The front wall of a sterile chamber runs 2964 mm left from a partition, and from the deck up 1150 mm; it is welded in gas-tight and meets peroxide. Six are made a year. From the partition and the deck, a glass door of 1098 × 627 mm covers 59 to 1157 mm at a height of 318 to 945 mm, on a 14 mm wide seal, with M6 fixings at 18 mm (462, 532, 722 and 792 up), at 1187 mm (595 and 665 up), and at 797 and 867 mm (966 up). These screw into pads with blind threads, welded on behind the wall, so that no screw hole opens the chamber. Further left, an outer window of 965 × 512 mm with 90 mm corners spans 1897 to 2862 mm at 390 to 902 mm up, and behind it a slanting partition meets this wall at 2507 mm, with a bonded pane needed on its right and an open way on its left.

One flat sheet of 3 mm 316 covers the whole front, so there is no seam across it to weld and polish. It is laser-cut with all its openings.

The door opening is 1062 × 597 mm with 90 mm corners. The glass overlaps it by 18 mm at the sides and 15 mm above and below, which gives the 14 mm seal its land. Eight 6.6 mm holes take the door's fixings.

Behind the outer window I cut two openings that follow its outline. A 30 mm web between them carries the slanting partition. The web reaches 25 mm to the pane's side, enough for a 15 mm bonded lap, and 5 mm to the other. The corners beside the web have 10 mm radii, and the outer ones match the window's 90 mm.

CAD program (FreeCAD, mm):

```python
"""Chamber wall, seen from the front. x = 0 lies 793 right of the partition, y = 0 lies 850 under the deck, and the front face is z = 0."""

import FreeCAD as App
import Part
from FreeCAD import Vector

DECK = 850
CEILING = 2005
CLEAR = {3: 3.4, 4: 4.5, 5: 5.5, 6: 6.6, 8: 9}
SKIN = 3
MODULES = (0, -793, -1960, -3165, -3660)  # seams of the outer front, not of this wall; the second is at the partition
CEILING_T = 5
BIG_OPENING, SMALL_OPENING, WINDOW_R = (-1932, 1183, -870, 1780), (-3655, 1240, -2690, 1752), 90
NICHE_X = -3760
NICHE_START = -3300
NICHE_OPENING, INNER_WINDOW = (*SMALL_OPENING[:2], NICHE_START - 5, SMALL_OPENING[3]), (NICHE_START + 25, *SMALL_OPENING[1:])  # behind the outer window: the open way, and the bonded pane's opening
BIG_HINGE = (-835, 50)
BIG_HINGE_LEVELS = (1347, 1607)
HINGE_SCREWS = [(24, -35), (24, 35)]
LOCK_AT = (-1955, 1480)
LOCK_SCREWS = [(-25, -35), (-25, 35)]
STAY_FROM = -1564
STAY_Z = 1816
STAY_SCREWS = [(-96, 0), (-26, 0)]
DOOR_FIXINGS = [*[(BIG_HINGE[0] + x, level + z) for level in BIG_HINGE_LEVELS for x, z in HINGE_SCREWS], *[(LOCK_AT[0] + x, LOCK_AT[1] + z) for x, z in LOCK_SCREWS], *[(STAY_FROM + x, STAY_Z) for x, _ in STAY_SCREWS]]


def outline(corners):
    """A face through right-angled corners (u, v, radius)."""
    points = [Vector(u, v, 0) for u, v, _ in corners]
    arcs = []
    for i, (_, _, radius) in enumerate(corners):
        corner = points[i]
        back = (points[i - 1] - corner).normalize()
        ahead = (points[(i + 1) % len(points)] - corner).normalize()
        centre = corner + (back + ahead) * radius
        middle = centre - (back + ahead).normalize() * radius
        arcs.append(Part.Arc(corner + back * radius, middle, corner + ahead * radius).toShape())
    edges = []
    for i, arc in enumerate(arcs):
        following = arcs[(i + 1) % len(arcs)]
        start = arc.valueAt(arc.LastParameter)
        end = following.valueAt(following.FirstParameter)
        edges += [arc, Part.LineSegment(start, end).toShape()]
    return Part.Face(Part.Wire(edges))


def raise_up(face, z0, z1):
    """Extrudes a face of the XY plane from z0 to z1."""
    return face.translated(Vector(0, 0, z0)).extrude(Vector(0, 0, z1 - z0))


def box_face(x0, y0, x1, y1, radius):
    return outline([(x0, y0, radius), (x1, y0, radius), (x1, y1, radius), (x0, y1, radius)])


def bores(d, points, z0, z1):
    """Round holes at points, from z0 to z1 along Z."""
    return [Part.makeCylinder(d / 2, z1 - z0, Vector(x, y, z0)) for x, y in points]


def inner_window_face():
    x0, z0, x1, z1 = INNER_WINDOW
    return outline([(x0, z0, 10), (x1, z0, WINDOW_R), (x1, z1, WINDOW_R), (x0, z1, 10)])


wall = Part.makeBox(MODULES[1] - NICHE_X - SKIN, CEILING - CEILING_T - DECK, SKIN, Vector(NICHE_X + SKIN, DECK, -SKIN))
x0, z0, x1, z1 = NICHE_OPENING
niche_face = outline([(x0, z0, WINDOW_R), (x1, z0, 10), (x1, z1, 10), (x0, z1, WINDOW_R)])
for face in (box_face(*BIG_OPENING, WINDOW_R), niche_face, inner_window_face()):
    wall = wall.cut(raise_up(face, -SKIN - 1, 1))
for bore in bores(CLEAR[6], DOOR_FIXINGS, -SKIN - 1, 1):
    wall = wall.cut(bore)

result = wall
Part.show(result)
```
